Design the bladed rotor of an 80 mm axial fan. It turns anticlockwise seen from the inlet at 6,300 rpm and must move at least 33 l/s in free air. Heights z are from the outlet face.

- Throat: 76.6 mm across at z = 5.5, 76.9 mm at z = 19.5, flared beyond; inlet face at z = 25.
- Four struts below, tops at z = 3.6. The rotor can move 0.4 mm toward them.
- Steel cup to be carried: 32.8 mm outside, z = 7.8 to 22.8, end 1.4 mm thick, with a 5.6 mm centre hole and four 2.5 mm holes at radius 9.
- Shaft to be carried: 2.99 mm, ending at z = 22.6, with a 2.5 mm neck at z = 19.4 to 19.9.
- A 4.1 mm spring pushes on the rotor at z = 18.4, inside a fixed tube of 8.1 mm bore that ends at z = 21. A magnet and the stator take up the rest of the cup.
- Torque 11 N mm; air to 70 °C.
- 200,000 a year, from a mould without slides.

PBT-GF30 V0 is moulded over the shaft and cup in one shot, gated in the middle of the hub. The plastic fills the cup's four holes, which carry the torque. A central boss passes through the 5.6 mm hole and widens to 7 mm below it, so the cup can't pull out. The boss also grips the shaft's neck and gives the spring its seat.

The hub is 35.2 mm across, with 1.2 mm of plastic over the cup's end and 1.0 to 1.4 mm round its wall, thickest under the blades. The tips run at 75 mm, 0.8 mm clear of the throat's narrowest point.

Seven blades share no factor with four struts. Blade speed doubles from hub to tip, so the chord flattens from about 54° to 42°. The blades thin from about 1.6 to 1.3 mm outward and have 0.6 mm root fillets. Seen along the axis they don't overlap: each takes about 13 mm of a 15.8 mm pitch at the root. The mould parts along their edges.

The part in FreeCAD (millimetres):

```python
"""Impeller."""

import math
import FreeCAD as App
import Part
from FreeCAD import Vector

DEPTH = 25
DRAFT, SHUT_OFF = 0.7, 3.5  # degrees: on walls, and where mould steel meets steel
BLADES, BLADE_POSE, TIP_R, TIP_TOP, TIP_CORNER_R, ROOT_R = 7, 90, 37.5, 23.5, 1.5, 0.6
HUB_R, HUB_RIM, HUB_TOP, HUB_WALL, HUB_EDGE_R = 17.6, 5.5, 24, 1.2, 1.3
NOSE_R, TAIL_W, GATE_D = 0.5, 1, 1.4
BLADE_ROWS = [(14, 3.2, 21.4, -7.6, 1.3, 1.7), (20, 5.4, 21.6, -9.4, 1.4, 1.6), (26, 7.8, 22, -10.4, 1.5, 1.5),
              (32, 10.6, 22.5, -9.7, 1.6, 1.4), (38, 13.7, 23.1, -7.3, 1.6, 1.3)]
RUN_OUT_ROW = (41, 15.4, 23.4, -5.4, 1.6, 1.3)  # carries the parting past the tip
SHAFT_D = 3
BEARING_W = 4
JOURNAL_D = SHAFT_D - 0.01  # the inner rings slide on it, so that the spring loads both and keeps the outer rings on their shoulders
CLIP_GROOVE_D = 2.8
CLIP_T = 0.4
BEARING_Z = (2.4, 11.6)
SPRING_L = 2.8
SPRING_Z = BEARING_Z[1] + BEARING_W
SHAFT_END, SHAFT_TOP, SHAFT_CHAMFER = 1.3, 22.6, 0.3
CLIP_GROOVE = (BEARING_Z[0] - CLIP_T - 0.1, BEARING_Z[0])
NECK_D, NECK = 2.5, (19.4, 19.9)
CUP_R, CUP_T, CUP_BEND, CUP_HOLE_D, KEY_D, KEY_R = 16.4, 1.4, 1.6, 5.6, 2.5, 9  # the cup's wall carries half a pole's flux, under 1.7 T
CUP_TOP = HUB_TOP - HUB_WALL
HUB_BOSS_D = 7
ORIGIN, X_AXIS, Z_AXIS = Vector(0, 0, 0), Vector(1, 0, 0), Vector(0, 0, 1)


def slope(degrees):
    return math.tan(math.radians(degrees))


def on_outline(r, z):
    """A point of an outline, on the -y side, where the seam falls between two blades."""
    return Vector(0, -r, z)


def turned(*points):
    """The solid of revolution of an outline of (r, z) points."""
    corners = [on_outline(r, z) for r, z in points]
    return Part.Face(Part.makePolygon(corners + corners[:1])).revolve(ORIGIN, Z_AXIS, 360)


def turned_round(radius, corner, *points):
    """The same, with the first point, an outer top corner, rounded."""
    r, z = corner
    inset = radius * (1 - math.sqrt(0.5))
    start, end = on_outline(r, z - radius), on_outline(r - radius, z)
    arc = Part.Arc(start, on_outline(r - inset, z - inset), end).toShape()
    rest = Part.makePolygon([end, *[on_outline(*p) for p in points], start])
    return Part.Face(Part.Wire([arc] + rest.Edges)).revolve(ORIGIN, Z_AXIS, 360)


def rotated(v, degrees):
    return App.Rotation(X_AXIS, degrees).multVec(v)


def blade_points(row):
    """Centre of the nose, middle of the camber line, middle of the tail, and the way to the suction side."""
    x, lead_y, lead_z, tail_y, camber, _ = row
    nose, tail = Vector(x, lead_y - NOSE_R, lead_z), Vector(x, tail_y + TAIL_W / 2, HUB_RIM)
    out = rotated((nose - tail).normalize(), 90)
    return nose, (nose + tail) * 0.5 + out * camber, tail, out


def blade():
    sections = []
    for row in BLADE_ROWS:
        nose, middle, tail, out = blade_points(row)
        thickness = row[-1]
        up, ahead = rotated(out, -15) * NOSE_R, rotated(out, -105) * NOSE_R
        half_tail = Vector(0, TAIL_W / 2, 0)
        sections.append(Part.Wire([
            Part.Arc(tail - half_tail, middle + out * (thickness / 2), nose + up).toShape(),
            Part.Arc(nose + up, nose + ahead, nose - up).toShape(),
            Part.Arc(nose - up, middle - out * (thickness / 2), tail + half_tail).toShape(),
            Part.makeLine(tail + half_tail, tail - half_tail),
        ]))
    return Part.makeLoft(sections, True, False, False, 8)


def blade_shadow(ahead, sunk=0):
    """What lies under a blade's camber line, to a steep face that stands so far ahead of its nose."""
    sections = []
    for row in [*BLADE_ROWS, RUN_OUT_ROW]:
        nose, middle, tail, out = blade_points(row)
        crest = nose + Vector(0, NOSE_R + ahead, 0)
        foot = tail - Vector(0, 0.4, 1)
        toe = Vector(row[0], crest.y + (crest.z - foot.z) * slope(SHUT_OFF), foot.z)
        camber_line = Part.Arc(foot, middle - out * sunk, nose).toShape()
        sections.append(Part.Wire([camber_line] + Part.makePolygon([nose, crest, toe, foot]).Edges))
    return Part.makeLoft(sections, True, False, False, 8)


def at_blades(part):
    """A copy of the part at each blade's place."""
    return [part.rotated(ORIGIN, Z_AXIS, BLADE_POSE + i * 360 / BLADES) for i in range(BLADES)]


def hub_room():
    """The room inside the hub, round the shaft's boss, with the cup's place in it."""
    boss, inner, bend = HUB_BOSS_D / 2, CUP_TOP - CUP_T, CUP_BEND + CUP_T
    room = turned_round(
        bend,
        (CUP_R, CUP_TOP),
        (CUP_HOLE_D / 2, CUP_TOP),
        (CUP_HOLE_D / 2, inner),
        (boss + 0.1, inner),
        (boss, SPRING_Z + SPRING_L),
        (0, SPRING_Z + SPRING_L),
        (0, HUB_RIM),
        (CUP_R, HUB_RIM),
    )
    # the hub's plastic keys into the cup's holes
    key = Part.makeCylinder(KEY_D / 2, CUP_T, Vector(KEY_R, 0, inner))
    return room.cut([key.rotated(ORIGIN, Z_AXIS, angle) for angle in (0, 90, 180, 270)])


def make_shaft():
    """A plain pin, with the clip's groove at one end and a neck in the hub."""
    r, c = JOURNAL_D / 2, SHAFT_CHAMFER
    groove = lambda d, z: [(r, z[0]), (d / 2, z[0]), (d / 2, z[1]), (r, z[1])]
    return turned((0, SHAFT_END), (r - c, SHAFT_END), (r, SHAFT_END + c), *groove(CLIP_GROOVE_D, CLIP_GROOVE), *groove(NECK_D, NECK),
                  (r, SHAFT_TOP - c), (r - c, SHAFT_TOP), (0, SHAFT_TOP))


lean, below = (HUB_TOP - HUB_RIM) * slope(DRAFT), 2

# under each blade the hub is drafted the other way
pad = blade_shadow(ROOT_R + 0.1, 0.2).common(
    turned((CUP_R, 0), (HUB_R - 0.02, 0), (HUB_R + 0.05 + lean, HUB_TOP), (CUP_R, HUB_TOP))
)

swept = turned_round(
    TIP_CORNER_R,
    (TIP_R, TIP_TOP),
    (HUB_R + 2, TIP_TOP),
    (HUB_R + 2, DEPTH),
    (0, DEPTH),
    (0, HUB_RIM),
    (TIP_R, HUB_RIM),
)

hub = Part.makeCone(HUB_R, HUB_R - lean, HUB_TOP - HUB_RIM + below, Vector(0, 0, HUB_RIM - below), Z_AXIS)
impeller = hub.fuse(at_blades(blade()))
roots = [
    e for e in impeller.Edges
    if isinstance(e.Curve, Part.BSplineCurve) and math.hypot(e.CenterOfMass.x, e.CenterOfMass.y) < HUB_R + 0.1
]
impeller = impeller.makeFillet(ROOT_R, roots)
impeller = impeller.fuse(at_blades(pad)).common(swept)
impeller = impeller.makeFillet(HUB_EDGE_R, [e for e in impeller.Edges if e.BoundBox.ZMin > HUB_TOP - 0.1])
impeller = impeller.cut(hub_room())
impeller = impeller.cut(make_shaft())
impeller = impeller.cut(
    turned((GATE_D / 2, HUB_TOP), (GATE_D / 2 + 0.1, HUB_TOP - 0.3), (1.2, HUB_TOP - 0.3), (1.5, HUB_TOP))  # dimple round the gate
)

result = impeller
Part.show(result)
```
